Seven sensor and valve leads cross a robot's shoulder behind a thin front plate, and an upright at each end of that box must hold the plate and let the leads through. It stands on a metal seat at least 7 mm wide. From the seat's front edge, an M3 tapped hole in the seat lies 31.5 mm back; the bundle, 9.4 mm across, passes 16 mm back with its centre 5.5 mm above the seat. The front plate lies against that edge, reaches 17 mm up, and has an M3 screw hole 10 mm up. The upright moves with the arm but carries only the plate. Eight a year are needed.

With hardly any load to carry, the upright is cut by laser from 6 mm acrylic, which fits the 7 mm seat. It is 17 mm high, level with the front plate.

An 18 × 12 mm notch, open at the bottom, turns it into a small bridge over the leads. The fitter can lay the bundle first and set the post over it, so no plug has to be threaded through a hole. The notch's upper corners are rounded by 3.5 mm.

The notch leaves two legs. The front one is 7 mm deep and tapped M3 for the plate's screw. The rear one is 10.5 mm deep, and a long M3 screw passes down through it into the seat. Its 3.4 mm hole leaves 1.3 mm of acrylic on each side, so it is drilled in a jig and the screw tightened gently.

The model, in CadQuery:

```python
"""Box post. Its origin lies off the part, on the axis that the arm swings about: the seat's front edge is at y = -57, z = 52, and the front looks toward -y."""

import cadquery as cq

SCREW = {3: (5.5, 2.5, 0.5, 3.4), 4: (7, 3, 0.7, 4.5), 5: (8.5, 4, 0.8, 5.5), 6: (10, 5, 1, 6.6), 8: (13, 6, 1.25, 9)}
BRIDGE_Y, BRIDGE_Z = (-57, -26), (33, 52)
BOX_Z = (34, 69)
POST_T = 6
BOX_SCREW_Z = (44, 62)
POST_SCREW_Y = -25.5
CABLE_Y = -41


def slab(x, y, z):
    """A box between the given pairs of coordinates."""
    return cq.Workplane("XY", origin=(x[0], y[0], z[0])).box(x[1] - x[0], y[1] - y[0], z[1] - z[0], centered=False)


def both(half):
    return (-half, half)


post = slab(both(POST_T / 2), (BRIDGE_Y[0], POST_SCREW_Y + 4), (BRIDGE_Z[1], BOX_Z[1]))

cable_gap = (
    slab(both(POST_T), (CABLE_Y - 9, CABLE_Y + 9), (BRIDGE_Z[1] - 1, BRIDGE_Z[1] + 12))
    .faces(">Z")
    .edges("|X")
    .fillet(3.5)
)

box_screw = (
    cq.Workplane("XZ", origin=(0, BRIDGE_Y[0], BOX_SCREW_Z[1]))
    .circle(3 / 2)
    .extrude(-(CABLE_Y - 9 - BRIDGE_Y[0] + 2))
)

post_screw = (
    cq.Workplane("XY", origin=(0, POST_SCREW_Y, BRIDGE_Z[1]))
    .circle(SCREW[3][3] / 2)
    .extrude(BOX_Z[1] - BRIDGE_Z[1])
)

result = post.cut(cable_gap).cut(box_screw).cut(post_screw)
```
